A robot vacuum's battery lies in a pocket under the machine and rattles unless something takes up the play. Datum: the centre of the pack's upper face; X across the pack, Y along it.
- The pack is two round cells side by side in a sleeve: 37 wide, 68 long and 18.6 high. Its upper face is flat only over X ±9.7, then rounds off at a radius of 8.8.
- The pocket's roof is 1.4 above the pack.
- An opening for the plug begins at Y 34 and must stay free.
- The pack weighs 96 g. A hatch, held by two small screws, presses it up.
- The pad stays in the robot when the pack is changed.
- It sees warmth from charging and constant light vibration.
- 100,000 a year, one in each robot.

The gap is 1.4 mm, so I use soft foam 2 mm thick. It is squeezed by 0.6 mm, or 30%, which keeps some spring in it after years under load and also takes up moulding tolerances.

Across the pack it is 28 mm wide. Because the sleeve rounds away, foam of this thickness touches only over about 26 mm, and a wider pad would do nothing. Along the pack 40 mm is enough. It ends 20 mm from the centre, well short of the plug's opening.

A grade of 3 kPa then presses with 26 x 40 x 0.003 = 3 N, three times the pack's weight, and the hatch screws hardly notice it.

The back is self-adhesive and sticks to the roof, so the pad stays put when the pack comes out. It is a plain rectangle with 2 mm corners, cut on a steel-rule die. Round corners are less likely to peel.

The model, in CadQuery:

```python
"""Battery pad."""

import cadquery as cq

PAD_SIZE, PAD_T = (28, 40), 2  # foam that holds the battery still
CORNER_R = 2

result = (
    cq.Workplane("XY")
    .rect(*PAD_SIZE)
    .extrude(PAD_T)
    .edges("|Z")
    .fillet(CORNER_R)
)
```
